Two hundred times a year, a tracked saw needs a cross wall at the rear of its deck to carry a battery box with a switch cabinet on top, together 60 kg, centred about 90 mm behind the wall; allow three times the weight for jolts. With y from the machine's middle and z from the floor, the wall fits between side plates at y = ±180 and under the deck at z = 396, and its rear face is flush with their ends. The box is held by four M8 screws at y = ±130, z = 320 and 372, and a 4 kg choke on the front face by four M6 screws at y = -113 and 73, z = 310 and 350, all in spray.

The screws decide this piece. With jolts the box weighs 60 x 9.81 x 3 = 1,770 N, which is 159 Nm at 90 mm. The wall reaches down to z = 296, and the box tips about that edge. The upper screws are 76 mm above it and the lower ones 24 mm, so each upper M8 pulls with about 950 N.

A 10 mm plate of S235 gives those screws a full thread with no nuts, so the box can be fitted from the rear alone. The same thickness takes the choke's M6 threads from the other side. The two sets of holes are offset, so no screw meets another.

The plate is a plain rectangle, 360 x 100 mm, laser-cut and tapped. It fills the space between the side plates and is welded to them and to the deck.

The model, in CadQuery:

```python
"""Rear bulkhead, drawn flat: x here is the machine's y, y is its z from the floor, and z runs rearward from the wall's front face."""

import cadquery as cq

BEAM = (40, 80, 4)
BEAM_Y = 170
FRAME_Y = BEAM_Y + BEAM[0] / 2
PLATE_T, HEAVY_T = 10, 12
DECK_Z = 408
DECK_UNDER = DECK_Z - HEAVY_T
CHOKE_AT = (-20, 330)
CHOKE_HOLES = (186, 40)
BOX_SCREWS = [(y, z) for y in (-130, 130) for z in (320, 372)]
SIDES = (-1, 1)


def corners(w, h, centre=(0, 0)):
    return [(centre[0] + i * w / 2, centre[1] + j * h / 2) for i in SIDES for j in SIDES]


CHOKE_SCREWS = corners(*CHOKE_HOLES, CHOKE_AT)

half = FRAME_Y - PLATE_T
plate = (
    cq.Workplane("XY")
    .moveTo(0, DECK_UNDER - 50)
    .rect(2 * half, 100)
    .extrude(PLATE_T)
)
plate = plate.cut(cq.Workplane("XY").pushPoints(BOX_SCREWS).circle(8 / 2).extrude(PLATE_T))
plate = plate.cut(cq.Workplane("XY").pushPoints(CHOKE_SCREWS).circle(6 / 2).extrude(PLATE_T))

result = plate
```
